Three equal gears in a row run on the side of a robot's wrist. This part covers them and carries the middle one.

Origin: the first gear's axis, on the housing's flat seat; x points along the row. The gears are at x = 0, 42 and 84 mm. They are 45 mm in diameter and lie 5 to 17 mm above the seat. The middle one runs on a 15 × 28 × 7 bearing, 9 to 16 mm up, held by an M5 screw from the seat's side. Its support takes 1.8 kN at peak.

A 100 mm bore opens in the seat round the first axis. A 52 × 72 mm bearing flange, 4 mm high, surrounds the third.

The seat has M4 threads at (−52, ±31), (0, ±60), (50, ±57) and (105, ±49), and two 6 mm pins, 10 mm high, on the line of the gears' axes: a diamond pin at x = −60.5, which bears only across the row, and a round one at x = 123.5.

It holds grease in and coolant out. 400 a year.

The middle gear's centre distance depends on this cover, so it must be located exactly. It therefore seats metal on metal and takes the two pins. A flat gasket would let it tilt, so the seal is an O-ring in a groove 1.6 mm deep. The groove runs inside the screws and outside the 100 mm bore.

The cover is milled from a block of 6061-T6, inside first. The post for the middle gear is cut in one with it: a 15 mm journal on a 19 mm shoulder, with an M5 thread. At 1.8 kN the short post sees a bending stress of about 20 MPa.

The room is 20 mm deep, 3 mm more than the gears need, under a 7 mm roof. The wall is 18 mm wide, which holds the O-ring, the pins and the eight M4 screws; their heads are sunk 9 mm. Two M10 ports in the roof are for grease. The cover is tumbled, and painted on the outside only: the seat, the groove, the post and the pin holes stay bare.

CAD program (CadQuery, mm):

```python
"""Gear cover. The first gear's axis is y, and the housing's seat lies at y = 78. The row runs toward -x, so x has the opposite sign to the brief's."""

import math
import cadquery as cq

PITCH = {3: 0.5, 4: 0.7, 5: 0.8, 6: 1, 8: 1.25, 10: 1.5, 12: 1.75, 16: 2, 20: 2.5}
CLEAR = {3: 3.4, 4: 4.5, 5: 5.5, 6: 6.6, 8: 9, 10: 11, 12: 13.5, 16: 17.5, 20: 22}
SINK = {4: 8, 5: 10, 6: 11, 8: 15, 10: 18, 12: 20, 16: 26, 20: 33}

B6902_BORE, B6902_WIDTH = 15, 7  # deep groove ball bearing 6902-2RS C3, 15 x 28 x 7
SLIP_JOURNAL = B6902_BORE - 0.01  # g5
CORD, PLUG_THREAD = 2, 10  # O-rings; DIN 908 grease plugs M10 x 1
RING_DEPTH, RING_WIDTH = 0.8 * CORD, 1.3 * CORD  # an O-ring's groove: squeezed 20%, filled to 75%
WRIST_DOWEL = (6, 20)
TRAIN_MODULE = 1.5
TRAIN_TEETH = 28
TRAIN_FROM = 83
TRAIN_STEP = TRAIN_MODULE * TRAIN_TEETH

RIGHT_FACE = 78
TRAIN_COVER_TOP, TRAIN_ROOM_TOP = 105, 98


def round_train(by):
    """(x, z, radius) of the corners of the spur train's room, or of a line so far outside it."""
    rear, front = (49 + by, 52 + by, 48 + by), (-112 - by, 41 + by, 26 + by)
    return [(x, way * z, r) for (x, z, r), way in ((rear, -1), (rear, 1), (front, 1), (front, -1))]


TRAIN_ROOM, TRAIN_RING, TRAIN_OUTLINE = round_train(0), round_train(5.5), round_train(18)
# (x, z) of the holes
TRAIN_SCREWS = [(x, s * z) for x, z in ((52, 31), (0, 60), (-50, 57), (-105, 49)) for s in (-1, 1)]
TRAIN_DOWELS = [(-123.5, 0), (60.5, 0)]
TRAIN_PLUGS = [(-20, 36), (-64, -32)]


def corner_arc(before, corner, after):
    """Start, middle and end of the arc that rounds a (u, v, radius) corner."""
    at, r = cq.Vector(*corner[:2]), corner[2]
    back, on = [(cq.Vector(*p[:2]) - at).normalized() for p in (before, after)]
    half = back.getAngle(on) / 2
    reach = r / math.tan(half)
    middle = at + (back + on).normalized() * (r * (1 / math.sin(half) - 1))
    return [(p.x, p.y) for p in (at + back * reach, middle, at + on * reach)]


def side_view(y):
    """The plane of (x, z) at y; it extrudes toward -y."""
    return cq.Workplane("XZ", origin=(0, y, 0))


def outline(points, y):
    """A closed line through (x, z, radius) corners at y."""
    line = side_view(y)
    for k, corner in enumerate(points):
        start, middle, end = corner_arc(points[k - 1], corner, points[(k + 1) % len(points)])
        line = line.lineTo(*start) if k else line.moveTo(*start)
        line = line.threePointArc(middle, end)
    return line.close()


IDLER_BEARING = TRAIN_FROM + 4
IDLER_X, IDLER_END = -TRAIN_STEP, IDLER_BEARING + 0.2
IDLER_SHOULDER = IDLER_BEARING + B6902_WIDTH
TRAIN_EDGE = 2

cover = (
    outline(TRAIN_OUTLINE, TRAIN_COVER_TOP)
    .extrude(TRAIN_COVER_TOP - RIGHT_FACE)
    .faces(">Y")
    .edges()
    .chamfer(TRAIN_EDGE)
)
cover = cover.cut(outline(TRAIN_ROOM, TRAIN_ROOM_TOP).extrude(TRAIN_ROOM_TOP - RIGHT_FACE))

groove = (
    outline(TRAIN_RING, RIGHT_FACE + RING_DEPTH)
    .offset2D(RING_WIDTH / 2)
    .extrude(RING_DEPTH)
    .cut(outline(TRAIN_RING, RIGHT_FACE + RING_DEPTH).offset2D(-RING_WIDTH / 2).extrude(RING_DEPTH))
)
cover = cover.cut(groove)

# the idler's post
for d, start, end in [(19, IDLER_SHOULDER, TRAIN_ROOM_TOP), (SLIP_JOURNAL, IDLER_END, IDLER_SHOULDER)]:
    cover = cover.union(side_view(end).center(IDLER_X, 0).circle(d / 2).extrude(end - start))

# Idler screw
for d, depth in [(5, 12), (5 - PITCH[5], 12 + 3 * PITCH[5])]:
    cover = cover.copyWorkplane(side_view(IDLER_END)).pushPoints([(IDLER_X, 0)]).hole(d, depth)

# Clocking dowel: pressed home in one piece by half its length; the hole in the other is deeper.
cover = (
    cover.copyWorkplane(side_view(RIGHT_FACE))
    .pushPoints(TRAIN_DOWELS)
    .hole(WRIST_DOWEL[0], WRIST_DOWEL[1] / 2 + 1)
)

# Grease ports
cover = (
    cover.copyWorkplane(side_view(TRAIN_COVER_TOP))
    .pushPoints(TRAIN_PLUGS)
    .circle(PLUG_THREAD / 2)
    .cutBlind(TRAIN_COVER_TOP - TRAIN_ROOM_TOP)
)

# Screws, with their seats
for d, depth in [(SINK[4], 9), (CLEAR[4], TRAIN_COVER_TOP - RIGHT_FACE)]:
    cover = (
        cover.copyWorkplane(side_view(TRAIN_COVER_TOP))
        .pushPoints(TRAIN_SCREWS)
        .circle(d / 2)
        .cutBlind(depth)
    )

result = cover
```
